This is the thumb button that switches a fishing reel's line alarm on and off by sliding 4 mm along a slot in the side plate.

- It screws into a sleeve that slides in the slot. The sleeve's thread is M6 × 0.5, 7.2 mm deep, and its end face stands 1.2 mm above the plate.
- The slot is 8 mm wide and 12 mm long, and should stay covered in both positions.
- A wave washer, 15 mm outside, fills the 1.2 mm gap and presses on the button with 20 N.
- Inside the sleeve, the alarm's pin ends 8.0 mm below the end face. It must be able to rise 1.8 mm and then stop against this part, which also backs its 3.5 mm spring.
- The plate is flat from 7.4 mm inward of the button's inner position to 8.5 mm outward of its outer one. Inward of that it curves up, by 0.1 mm at 8 mm.
- Wet thumbs, salt spray; 3,000 a year.

A round head with a threaded stud covers all of it, and one turning from 303 bar makes it.

The slot sets the head's diameter. At either end of its travel the button's centre is 4 + 4 = 8 mm from the slot's far end, so a 16 mm head just covers it. It also covers the 15 mm washer and, 1.2 mm up, clears the plate's rise at its inner edge. The head is 3.5 mm thick with a 2 mm rounded edge, so the thumb can push it from the side without a sharp corner.

The stud is 6.2 mm long: 8.0 mm to the pin less its 1.8 mm of rise. Its flat end is both the pin's stop and the spring's seat. That leaves 1 mm of the sleeve's thread unused, so the head seats on the sleeve before the stud runs out of thread. A 1 mm relief under the head lets it sit flat.

The part in CadQuery (millimetres):

```python
"""Click button."""

import cadquery as cq

CLICK_THREAD = (6, 0.5)
CLICK_STUD = 6.2
CLICK_BUTTON_D = 16

thread = CLICK_THREAD[0] / 2
result = (
    cq.Workplane("XZ")
    .polyline([
        (0, -CLICK_STUD), (thread, -CLICK_STUD), (thread, -1), (thread - 0.35, -1), (thread - 0.35, 0),
        (CLICK_BUTTON_D / 2, 0), (CLICK_BUTTON_D / 2, 3.5), (0, 3.5),
    ])
    .close()
    .revolve(360, (0, 0), (0, 1))
    .faces("<Z").edges().chamfer(0.3)
    .faces(">Z").edges().fillet(2)
)
```
